From a tape head hangs a sprung arm whose roller presses tape on a tray's lip, and this part carries the arm's pivot. The pivot is a shoulder screw with an M6 thread; take it as datum. The head offers two M6 threads, 25 mm apart, straight above. The lower one is 103.4 mm up on one side of the machine and 148.5 mm up on the other, where the tray is lower. A spring seat 24 mm long and 12 mm high, with M4 threads 14 mm apart, must be held with its middle 28 mm to the roller's side and 14.6 mm down. The lip lies 29.5 mm below the pivot and may rise by 7 mm. The roller pushes up with 18 N, 89 mm from the pivot. The year's need is 24.

The two sides differ only in the height of their screws. One plate with both pairs of holes serves both, which at 24 a year saves a second drawing and jig.

It is an L, laser-cut from 10 mm aluminium plate: an upright 20 mm wide and 204 mm tall, and a foot 12 mm high that backs the spring seat. The foot's underside is 20.6 mm below the pivot. A lip that has risen by 7 mm stands at 22.5 mm, so it still passes with 1.9 mm to spare.

The 10 mm thickness gives the pivot's M6 thread its length. The roller bends the upright with 18 N x 89 mm = 1,600 N mm. Through a 6.6 mm hole the section modulus is 643 mm³, so the stress is only 2.5 MPa, and the spare holes cost nothing in strength.

CAD program (build123d, mm):

```python
"""Lip hanger."""

import math
from collections import namedtuple
from itertools import groupby
from build123d import *

GRID = 40
LEG_Z = 70
LEG_LENGTH = 795
RAIL_Z = LEG_Z + LEG_LENGTH
AXIS_Z = RAIL_Z + GRID
BELT_T = 2.25
PULLEY_D = 79.5
BELT_R = PULLEY_D / 2 + BELT_T
SLAT_T = 2
FACING_T = 3
CLEAT_T = 2
WORK_Z = AXIS_Z + BELT_R + CLEAT_T + SLAT_T + FACING_T
TRAY_T = 1.2
TRAY_HEIGHTS = {"near": 100, "far": 55}
LIP_LAP = 10
LIP_ZS = {side: WORK_Z + height for side, height in TRAY_HEIGHTS.items()}
UPRIGHT_Z = 1312
LEAN = 3.5  # the upright heads lean outward on their brackets, so that the plane of the reels runs down onto the lip
PLATE_T = 10
HUB_FLANGE_T = 1.5
HUB_W = 0.5
TAPE_W = HUB_W + HUB_FLANGE_T
LIP_ROLLER_U = 111
LIP_ROLLER_D = 26
LIP_SQUEEZE = 0.5
LIP_ARM = (89, 17)
LIP_ARM_WIDTH = 16
LIP_ARM_RANGE = (-0.8, 4.6)
LIP_SPRING = 28
SEAT_BLOCK, SEAT_SCREWS = (24, 12, 12), 14
HANGER_WIDTH, HANGER_SCREW_VS = 20, (-125, -100)
Z = Vector(0, 0, 1)
ON_BASE = (Align.CENTER, Align.CENTER, Align.MIN)
THREAD_PITCH = {3: 0.5, 4: 0.7, 5: 0.8, 6: 1, 8: 1.25, 10: 1.5}
TAP_DRILL = {3: 2.5, 4: 3.3, 5: 4.2, 6: 5, 8: 6.8, 10: 8.5}
CLEARANCE = {3: 3.4, 4: 4.5, 5: 5.5, 6: 6.6, 8: 9}
POINT = 0.3  # height of a drill's point for each mm of its diameter
Bore = namedtuple("Bore", "kind at along d depth top", defaults=[0])


def holes(kind, points, along, d, depth, top=0):
    """Holes of one size. kind: plain, blind, flat, reamed, tapped (through), blind tapped, or countersunk to the diameter top."""
    return [Bore(kind, Vector(p), along, d, depth, top) for p in points]


def drilled_depth(hole):
    return hole.depth + 3 * THREAD_PITCH[hole.d] if hole.kind == "blind tapped" else hole.depth


def drill(table):
    """Cuts a table of holes into the part that is being built."""
    for (kind, d, depth, top), alike in groupby(table, lambda h: (h.kind, h.d, h.depth, h.top)):
        alike = list(alike)
        with Locations([Plane(h.at, z_dir=h.along) for h in alike]):
            Cylinder(d / 2, depth, align=ON_BASE, mode=Mode.SUBTRACT)
            if kind == "countersunk":
                Cone(top / 2, d / 2, (top - d) / 2, align=ON_BASE, mode=Mode.SUBTRACT)
            if kind in ("blind", "blind tapped"):
                core = TAP_DRILL[d] if kind == "blind tapped" else d
                Cylinder(core / 2, drilled_depth(alike[0]), align=ON_BASE, mode=Mode.SUBTRACT)
                with Locations((0, 0, drilled_depth(alike[0]))):
                    Cone(core / 2, 0, POINT * core, align=ON_BASE, mode=Mode.SUBTRACT)


def in_plate(kind, points, d, t):
    return holes(kind, [(x, y, t) for x, y in points], -Z, d, t)


def polar(r, angle):
    return Vector(r * math.cos(math.radians(angle)), r * math.sin(math.radians(angle)))


def plate(outline, t, table=()):
    with BuildPart() as part:
        extrude(outline, t, dir=Z)
        drill(table)
    return part.part


def both(size):
    return -size / 2, size / 2


LEANING = polar(1, LEAN)


def upright_v(z, w):
    """v of the place on an upright head that stands w out of its plate at the height z."""
    return (z - UPRIGHT_Z + w * LEANING.Y) / LEANING.X


LIP_VS = {side: upright_v(z, TAPE_W + LIP_LAP - 2 * TRAY_T) for side, z in LIP_ZS.items()}
LIP_ROLLERS = {side: Vector(LIP_ROLLER_U, v + LIP_ROLLER_D / 2 - LIP_SQUEEZE) for side, v in LIP_VS.items()}
LIP_PIVOTS = {side: centre + Vector(LIP_ARM) for side, centre in LIP_ROLLERS.items()}
SEAT_GAP = (LIP_SPRING + SEAT_BLOCK[0] / 2) * math.tan(math.radians(-LIP_ARM_RANGE[0]))  # without a tray the arm sinks onto its seat
SEAT_AT = Vector(-LIP_SPRING, -LIP_ARM_WIDTH / 2 - SEAT_GAP - SEAT_BLOCK[1] / 2)  # from the pivot
HANGER_VS = sorted(v - pivot.Y for v in HANGER_SCREW_VS for pivot in LIP_PIVOTS.values())  # a pair of holes for each side of the conveyor
HANGER_HOLES = (in_plate("tapped", [(0, 0)], 6, PLATE_T) + in_plate("plain", [(0, v) for v in HANGER_VS], CLEARANCE[6], PLATE_T)
                + in_plate("plain", [(SEAT_AT.X + x, SEAT_AT.Y) for x in both(SEAT_SCREWS)], CLEARANCE[4], PLATE_T))

half, toe, top = HANGER_WIDTH / 2, SEAT_AT.X - SEAT_BLOCK[0] / 2, HANGER_VS[-1] + HANGER_WIDTH / 2
sole, instep = (SEAT_AT.Y + v for v in both(SEAT_BLOCK[1]))
with BuildSketch() as outline:
    Polygon((toe, sole), (half, sole), (half, top), (-half, top), (-half, instep), (toe, instep), align=None)
    fillet(outline.vertices(), 2)

result = plate(outline.sketch, PLATE_T, HANGER_HOLES)
```
